A collision sensor has to be mounted on a robot's tool flange whose screw pattern it doesn't share. The flange has a 31.5 mm recess 6 deep, four M6 threads on a 50 mm circle at 45°, and a 6 mm pin hole at 25 mm radius at 0°. The sensor, behind an insulating disc, is held by four M4 screws on a 54 mm circle starting at 22.5°, located by a 4 mm ceramic pin at 27 mm radius at 180°, and centred on 32 mm. A fixed 25 mm sleeve passes through while everything round it turns. The tool pulls with 180 N, 80 mm ahead of the flange. Weld fume and spatter surround it, and 300 are made a year.

Two rings of screws only 2 mm apart in radius have to share one disc. The 22.5° turn between them makes it possible: 2.8 mm of metal remains between an M4 thread and the nearest M6 counterbore.

The disc is 66 mm across and 9 mm thick. M6 button screws, 3.3 mm high in the head, sit in counterbores 4 mm deep, so the insulating disc lies flat over them. The M4 threads run right through. At the flange face the load makes 180 × 0.08 = 14.4 N m, or about 290 N on the worst M6 screw, so aluminium is strong enough and keeps the end of the arm light.

It is turned from 6061 bar, then drilled, reamed and tapped. A spigot 4 mm long centres it in the flange, and a recess 32 mm wide and 2.5 deep centres what follows. The bore is 25.3 mm and steadies the fixed sleeve with 0.3 mm of play.

The part in CadQuery (millimetres):

```python
"""Sensor adapter. z runs outward along the flange's axis from the robot's wrist centre: the flange's face is at z = 106, the insulating disc's at z = 115."""

import cadquery as cq

CLEARANCE = {3: 3.4, 4: 4.5, 5: 5.5, 6: 6.6, 8: 9, 10: 11, 14: 15.5}  # ISO 273
COUNTERBORE = {3: 6, 4: 8, 5: 10, 6: 11, 8: 14, 10: 18, 14: 24}
LEAD_IN = 0.5
PLAY = 0.04
SLEEVE_PLAY = 0.3
J6_SLEEVE = (22, 25, 28, 30)
FLANGE_X = 106
TOOL_PCD = 50
TOOL_PILOT = (31.5, 6)
TOOL_SCREW = 6
TOOL_PIN = (6, 12)
ADAPTER_D = 66
ADAPTER_X = 115
ADAPTER_SINK = 4
SENSOR_PCD = 54
SENSOR_SCREW = 4
SENSOR_PILOT = (32, 2.5)
KEY_PIN = (4, 16)  # of ceramic: the sensor fits one way only, and stays insulated
SLEEVE_WAY_D = J6_SLEEVE[1] + SLEEVE_PLAY

spigot_r = (TOOL_PILOT[0] - PLAY) / 2
spigot_end = FLANGE_X - 4
outer_r = ADAPTER_D / 2
bore_r = SLEEVE_WAY_D / 2
pilot_r = SENSOR_PILOT[0] / 2
pilot_floor = ADAPTER_X - SENSOR_PILOT[1]

# (radius, station) corners, with a lead-in on every corner that stands out
profile = [
    (spigot_r - LEAD_IN, spigot_end),
    (spigot_r, spigot_end + LEAD_IN),
    (spigot_r, FLANGE_X),
    (outer_r - LEAD_IN, FLANGE_X),
    (outer_r, FLANGE_X + LEAD_IN),
    (outer_r, ADAPTER_X - LEAD_IN),
    (outer_r - LEAD_IN, ADAPTER_X),
    (pilot_r + LEAD_IN, ADAPTER_X),
    (pilot_r, ADAPTER_X - LEAD_IN),
    (pilot_r, pilot_floor),
    (bore_r + LEAD_IN, pilot_floor),
    (bore_r, pilot_floor - LEAD_IN),
    (bore_r, spigot_end + LEAD_IN),
    (bore_r + LEAD_IN, spigot_end),
]

adapter = (
    cq.Workplane("XZ")
    .polyline(profile)
    .close()
    .revolve(360, (0, 0), (0, 1))
    .faces(">Z")
    .workplane(origin=(0, 0, ADAPTER_X))
    # flange screws
    .polarArray(TOOL_PCD / 2, 45, 360, 4)
    .cboreHole(CLEARANCE[TOOL_SCREW], COUNTERBORE[TOOL_SCREW], ADAPTER_SINK)
    # flange pin and sensor key
    .pushPoints([(TOOL_PCD / 2, 0)])
    .hole(TOOL_PIN[0])
    .pushPoints([(-27, 0)])
    .hole(KEY_PIN[0])
    # sensor threads
    .polarArray(SENSOR_PCD / 2, 22.5, 360, 4)
    .hole(SENSOR_SCREW)
)

result = adapter
```
